Two of these meet face to face in a vacuum interrupter and break up to 25 kA at 12 kV. They close at 0.6 m/s, are pressed together with 2,400 N, and may lose 3 mm between them over their life. Each is brazed on a copper cup with a rim 54 mm outside and 40 mm inside, and on a steel tube of 18 by 14 mm at the centre. The cup's wall has four slanted slots that drive the current round the axis, to make an axial magnetic field; they break through its rim every 90 degrees, the first at -32 degrees from the cup's x axis. Yearly need: 9,000.

The face has to survive arcs without welding, so I use copper-chromium, pressed from powder and sintered under vacuum. The shape is flat with straight-through slits, which suits pressing.

The disc is 54 mm across, like the cup's rim, and 4 mm thick, so 1.5 mm of wear on each still leaves 2.5 mm. A solid disc would short out the cup's slots and let eddy currents weaken the axial field. Four slits, 2 mm wide, therefore start 11 mm from the centre and run out through the rim, at -32 degrees and every 90 degrees from there, in line with the slots.

A recess 1 mm deep in the middle makes new discs touch only outside 9 mm radius. The rim of the arcing face is rounded to 2 mm, because a sharp edge would raise the field across the open gap.

The model, in FreeCAD:

```python
"""Contact disc. Its slits carry on the cup's slots, and break the eddy currents."""

import FreeCAD as App
import Part
from FreeCAD import Vector
from math import sqrt

UP = Vector(0, 0, 1)
CONTACT_D = 54
CONTACT_T = 4
EDGE_R = 2
SLOTS = 4
SLIT_R = 11
SLIT_W = 2
SLIT_ANGLE = -32

r = CONTACT_D / 2

# Half section in XZ, with the lower rim rounded
rim = Part.Arc(
    Vector(r - EDGE_R, 0, 0),
    Vector(r - EDGE_R + EDGE_R / sqrt(2), 0, EDGE_R - EDGE_R / sqrt(2)),
    Vector(r, 0, EDGE_R),
).toShape()
section = Part.makePolygon([
    Vector(r, 0, EDGE_R),
    Vector(r, 0, CONTACT_T),
    Vector(0, 0, CONTACT_T),
    Vector(0, 0, 1),
    Vector(8, 0, 1),
    Vector(9, 0, 0),
    Vector(r - EDGE_R, 0, 0),
])
disc = Part.Face(Part.Wire([rim, section])).revolve(Vector(0, 0, 0), UP, 360)

# Slit along X, round at its inner end and open at the rim
w = SLIT_W / 2
x = SLIT_R + w
slit_end = Part.Arc(Vector(x, w, -1), Vector(SLIT_R, 0, -1), Vector(x, -w, -1)).toShape()
slit_sides = Part.makePolygon([
    Vector(x, -w, -1),
    Vector(CONTACT_D, -w, -1),
    Vector(CONTACT_D, w, -1),
    Vector(x, w, -1),
])
slit = Part.Face(Part.Wire([slit_end, slit_sides])).extrude(UP * (CONTACT_T + 2))

for k in range(SLOTS):
    disc = disc.cut(slit.rotated(Vector(0, 0, 0), UP, 360 * k / SLOTS))

result = disc.rotated(Vector(0, 0, 0), UP, SLIT_ANGLE)
Part.show(result)
```
